Technicians must see at a glance where each unit of a rack lies. We need a marking for the inner faces of the two front uprights, beside the openings in which the gear latches.

The units are 48 mm high, 44 of them, 2112 mm in all. The free flat face is 52 mm wide, from 14 to 66 mm behind the latch edge; it is powder-coated black steel. Gear slides past with only 1.25 mm to spare on each side, so the marking may take no more than 0.5 mm and must not catch or peel. The hall is dry and air-conditioned.

Plan for 8,000 pieces a year, four to a rack.

Paint or engraving would have to be done on the finished upright. A self-adhesive film can be cut flat beforehand and takes almost no width. I use pale polyester, 0.25 mm thick, which stands out on black and leaves the gear 1 mm a side.

Each strip is 48 mm wide, which leaves 4 mm for placing by hand. Four to a rack means two to an upright, so each is 1056 mm long and covers 22 units. That also keeps the cutting die to half the height.

The marks are 20 x 3 mm slots, one at the middle of every unit, cut right through so that the black steel shows. No printing is needed, and the marks cannot rub off. One stroke of a steel-rule die cuts outline and slots together, so their pitch stays true. The pattern is symmetrical, and a strip fits any of the four places either way up.

The model, in CadQuery:

```python
"""OU strip."""

import cadquery as cq

OU = 48
UNITS = 44
OU_Z = [(n - (UNITS - 1) / 2) * OU for n in range(UNITS)]
STRIP_W = 48
STRIP_L = UNITS * OU / 2
STRIP_T = 0.25
TICK, TICK_Z = (20, 3), [z + STRIP_L / 2 for z in OU_Z[:UNITS // 2]]  # cut through, as the film is too thin to engrave


strip = (
    cq.Workplane("YZ")
    .rect(STRIP_W, STRIP_L)
    .pushPoints([(0, z) for z in TICK_Z])
    .rect(*TICK)
    .extrude(-STRIP_T)
)

result = strip
```
